This part forms a vane pump's suction chamber (left) and exhaust chamber (right) on a flat iron plate, 192 × 150 mm. Positions are from the shaft axis, heights from that plate. M6 screws enter the plate at (−85, ±68) and (89, ±64). A gasket in the plate follows a 182 × 140 mm loop and the line x = 0.

The suction chamber holds a filter 76 mm across, 47 mm long, with a 40 mm bore, at (−47, −27); its soft ends must be pressed. Two valves with M33 × 2 studs, 16 mm long, and 34 × 2 mm O-rings screw in at (−52.5, 34) and (61, −15), seated at 50 mm, using a 41 mm socket. A hood is held by M5 screws at (±77, 13), height 50 mm, and at (0, −3) and (0, ±65), height 62 mm. Hot air, 0.9 bar of suction; 3,000 a year.

Two chambers, five posts and two thick valve seats in one light part call for die casting, here in aluminium A380. Walls are 3.5 mm with 1.5° of draft, and a 5 mm wall parts the chambers over the gasket's middle line.

The suction roof spans 86 mm. Clamped along its long sides, it sees 0.09 × 86² / (2 × 3.5²) = 27 MPa, well within the alloy's strength.

Inside, the chamber is 45.5 mm deep, so the 47 mm filter is squeezed by 1.5 mm. Crossed ribs 30 mm long guide its bore and grip the end seal, so filter and cover come off together.

The valve seats are 16 mm thick for the full thread. Each has a recess 1.5 mm deep, which squeezes the O-ring by 25% while the valve bears on metal. The posts beside the valves stop at seat height and leave room for the socket. The cover screws are not symmetrical, so it fits one way only.

The model, in CadQuery:

```python
"""Valve cover."""

import math
import cadquery as cq

REGULATOR_AT, BLOW_OFF_AT = (-52.5, 34), (61, -15)
VALVES = [REGULATOR_AT, BLOW_OFF_AT]
WELLS, HOOD_TUBES = [(-77, 13), (77, 13), (0, -3)], [(0, 65), (0, -65)]
POST_HOLE = (5, 10.5, 4.2, 13)
COVER_SIZE, COVER_CORNER, COVER_FLANGE_T = (192, 150), 8, 6
TUB_SIZE, TUB_CORNER, TUB_HEIGHT, TUB_WALL, DIVIDER, DIVIDER_FILLET, DIE_DRAFT = (184, 142), 34, 49, 3.5, 5, 5, 1.5
COVER_SCREWS = [(x, way * y) for x, y in ((-85, 68), (89, 64)) for way in (-1, 1)]  # the cover fits one way only
PAD_D, PAD_TOP, PAD_T, POST_D, POST_TOP = 43, 50, 16, 13, 62
LOW_POSTS, HIGH_POSTS = WELLS[:2], WELLS[2:] + HOOD_TUBES  # those beside the valves are low, so that a socket fits the hexagons
FILTER_AT = (-47, -27)
FILTER_BORE = 40
FILTER_GUIDE = 30
PORT_THREAD = 33
PORT_RELIEF = 30
PORT_RING_SEAT_D = 38
PORT_RING_SEAT = 1.5


def cones(places, d, start, end, draft):
    """Drafted bosses or holes along z, d across at their start and narrowing toward their end."""
    length = abs(end - start)
    cone = cq.Solid.makeCone(
        d / 2, d / 2 - length * math.tan(math.radians(draft)), length, cq.Vector(0, 0, start), cq.Vector(0, 0, end - start)
    )
    return cq.Workplane().pushPoints(places).eachpoint(lambda loc: cone.moved(loc))


def drilled(d, depth, core, core_depth):
    """A tapped blind hole down from z = 0 with its drill point: the thread and the core hole under it."""
    tip = core_depth + core / 2 * math.tan(math.radians(20))
    return (
        cq.Workplane("XZ")
        .polyline([(0, 0), (d / 2, 0), (d / 2, -depth), (core / 2, -depth), (core / 2, -core_depth), (0, -tip)])
        .close()
        .revolve(360, (0, 0), (0, 1))
    )


def rounded_block(size, corner, height, draft):
    """A drafted block on z = 0 with rounded corners."""
    outline = cq.Sketch().rect(*size).vertices().fillet(corner)
    return cq.Workplane().placeSketch(outline).extrude(height, taper=draft)


def inner_edges(faces):
    """The edges around whatever stands on the faces."""
    return [edge for face in faces.vals() for wire in face.innerWires() for edge in wire.Edges()]


def chambers(height):
    """The suction chamber on the left and the exhaust chamber on the right."""
    length, width = [size - 2 * TUB_WALL for size in TUB_SIZE]
    chamber_length = (length - DIVIDER) / 2
    outline = (
        cq.Sketch()
        .rect(chamber_length, width)
        .vertices(">X")
        .fillet(TUB_CORNER - TUB_WALL)
        .reset()
        .vertices("<X")
        .fillet(DIVIDER_FILLET)
    )
    return (
        cq.Workplane(origin=((DIVIDER + chamber_length) / 2, 0, -1))
        .placeSketch(outline)
        .extrude(height + 1, taper=DIE_DRAFT)
        .edges(">Z")
        .fillet(1.5)
        .mirror("YZ", (0, 0, 0), union=True)
    )


def cross_outline(plane, inset):
    """The outline of the crossed filter ribs, drawn in by the inset."""
    half = 4 / 2 - inset
    end = (FILTER_BORE + 0.8 - 4) / 2
    root = 4 / 2 + 1.5
    middle = root - (1.5 + inset) * math.sqrt(0.5)
    outline = plane.moveTo(root, -half)
    for c, s in ((1, 0), (0, 1), (-1, 0), (0, -1)):
        line_end, tip, back, root_end, root_middle, next_arm = [
            (c * x - s * y, s * x + c * y)
            for x, y in ((end, -half), (end + half, 0), (end, half), (root, half), (middle, middle), (half, root))
        ]
        outline = (
            outline.lineTo(*line_end)
            .threePointArc(tip, back)
            .lineTo(*root_end)
            .threePointArc(root_middle, next_arm)
        )
    return outline.close()


def valve_cover_skin():
    skin = rounded_block(TUB_SIZE, TUB_CORNER, TUB_HEIGHT, DIE_DRAFT).faces(">Z").edges().fillet(3)
    skin = skin.union(rounded_block(COVER_SIZE, COVER_CORNER, COVER_FLANGE_T, 2))
    skin = skin.newObject(inner_edges(skin.faces("|Z").faces(">Z[1]"))).fillet(1)
    skin = skin.union(cones(VALVES, PAD_D, TUB_HEIGHT - 1, PAD_TOP, 5))
    for places, top in ((LOW_POSTS, PAD_TOP), (HIGH_POSTS, POST_TOP)):
        skin = skin.union(cones(places, POST_D, COVER_FLANGE_T - 1, top, DIE_DRAFT))
        skin = skin.cut(cones(places, 4, top, top - 12, 3))
    return skin.cut(cones(VALVES, PORT_RELIEF, PAD_TOP + 1, PAD_TOP - PAD_T - 1, 3))


def valve_cover_room():
    floor = TUB_HEIGHT - TUB_WALL
    room = (
        chambers(floor)
        .cut(cones(VALVES, PAD_D, floor + 1, PAD_TOP - PAD_T, 4))
        .cut(cones(LOW_POSTS, POST_D - 1, floor + 1, PAD_TOP - PAD_T - 1, 3))
    )
    # ribs that guide the filter and grip its end seal
    depth = FILTER_GUIDE + 1
    low = cross_outline(cq.Workplane(origin=(*FILTER_AT, floor + 1 - depth)), depth * math.tan(math.radians(DIE_DRAFT)))
    cross = cross_outline(low.workplane(offset=depth), 0).loft(ruled=True)
    room = room.cut(cross)
    return room.newObject(inner_edges(room.faces(">Z"))).fillet(0.8)


cover = (
    valve_cover_skin()
    .cut(valve_cover_room())
    .copyWorkplane(cq.Workplane(origin=(0, 0, PAD_TOP)))
    .pushPoints(VALVES)
    .cboreHole(PORT_THREAD, PORT_RING_SEAT_D, PORT_RING_SEAT, PAD_T + 1)
    .pushPoints(COVER_SCREWS)
    .hole(6.6)
)
post_hole = drilled(*POST_HOLE).val()
post_tops = [(*p, PAD_TOP) for p in LOW_POSTS] + [(*p, POST_TOP) for p in HIGH_POSTS]
cover = cover.cut(cq.Workplane().pushPoints(post_tops).eachpoint(lambda loc: post_hole.moved(loc)))

result = cover
```
